- Covers the flight controller on top of a quadcopter. Heights are from the deck, positions from its centre.
- Four M3 standoffs on a 50 mm square, 6 mm high, threaded 4.5 mm deep. Round each is a rubber grommet with an 11 mm flange, which stands 0.3 mm proud of the standoff and must be held down.
- The board is 62 mm square. A satellite antenna on it reaches 7.8 mm and must receive through the cover.
- Leads come up through slots in the deck that reach 35.5 mm from the centre, on two sides.
- An 8 mm high foam block, stuck inside the cover, must touch the barometer, whose top is at about 4.6 mm.
- Sun, dew, rotor wash, -5 to 50 °C.
- 1,000 a year.

Satellite signals have to pass, so the cover is plastic, and ASA stands up to sunlight. A thousand a year, with four deep screw wells in each, justifies an injection mould.

The foam sets the ceiling: uncompressed, it reaches 4.6 + 8 = 12.6 mm. A ceiling at 12.5 mm would squeeze it by only 0.1 mm, and a block cut half a millimetre short wouldn't touch the barometer. So the ceiling is at 11.5 mm, still 3.7 mm over the antenna, and squeezes the foam by 1.1 mm. At its rim the hood is 78 mm square with 1.5 mm walls, so the inside reaches 37.5 mm and covers the lead slots.

Each well comes down to the top of its standoff. Its end is 10.5 mm across, so it presses on the grommet's flange and takes up the 0.3 mm. The floor is 2 mm thick, and an M3 × 6 screw enters the standoff by 4 mm. The rim ends 3 mm above the deck, so the hood bears only on the standoffs and grommets. Walls and wells have 1.5° of draft for a straight pull, and the wells are blended into floor and roof.

The part in build123d (millimetres):

```python
"""Hood. Its rim is at z = 0, which is 3 above the deck."""

import math
from build123d import *

PLATE_T = 2
POST_L = 25
LOWER_Z = 42  # underside of the frame's lower plate, from the ground; the deck is the top of its upper plate
BAY_Z = LOWER_Z + PLATE_T
UPPER_Z = BAY_Z + POST_L
DECK_Z = UPPER_Z + PLATE_T
STACK_PITCH = 50  # square of the standoffs
STACK = [(a * STACK_PITCH / 2, b * STACK_PITCH / 2) for a, b in ((1, 1), (-1, 1), (-1, -1), (1, -1))]
DRAFT = 1.5
STANDOFF_L = 6
HOOD_W = 78
HOOD_CORNER = 7
HOOD_Z = DECK_Z + 3
HOOD_H = 10  # its ceiling squeezes the barometer's foam by 1.1
HOOD_EDGE = 2.5
HOOD_WALL = 1.5
WELL_D = 7.5
WELL_FLOOR = 2
WELL_BLEND = 0.8
COVER_HOLE = 3.4
UP = (Align.CENTER, Align.CENTER, Align.MIN)
LEAN = math.tan(math.radians(DRAFT))


def hood_body(inset):
    """The hood's outside, or the room in it."""
    with BuildPart(mode=Mode.PRIVATE) as body:
        with BuildSketch():
            RectangleRounded(HOOD_W - 2 * inset, HOOD_W - 2 * inset, HOOD_CORNER - inset)
        extrude(amount=HOOD_H - inset, taper=DRAFT)
        fillet(body.edges().group_by(Axis.Z)[-1], HOOD_EDGE - inset)
    return body.part


WELL_Z = DECK_Z + STANDOFF_L - HOOD_Z  # where the wells stand on the standoffs

depth = HOOD_H - WELL_Z
with BuildPart() as hood:
    add(hood_body(0))
    add(hood_body(HOOD_WALL), mode=Mode.SUBTRACT)
    with Locations(*[(u, v, WELL_Z) for u, v in STACK]):  # screw wells, whose floors also retain the grommets
        Cone(WELL_D / 2 + HOOD_WALL, WELL_D / 2 + HOOD_WALL + depth * LEAN, depth, align=UP)
        with Locations((0, 0, WELL_FLOOR)):
            Cone(WELL_D / 2, WELL_D / 2 + depth * LEAN, depth, align=UP, mode=Mode.SUBTRACT)
        Hole(COVER_HOLE / 2)
    rings = hood.edges().filter_by(GeomType.CIRCLE).filter_by(lambda e: e.is_closed and e.radius > COVER_HOLE / 2 + 0.1)
    fillet(rings.filter_by_position(Axis.Z, WELL_Z + WELL_FLOOR - 0.1, HOOD_H - HOOD_WALL + 0.1), WELL_BLEND)

result = hood.part
```
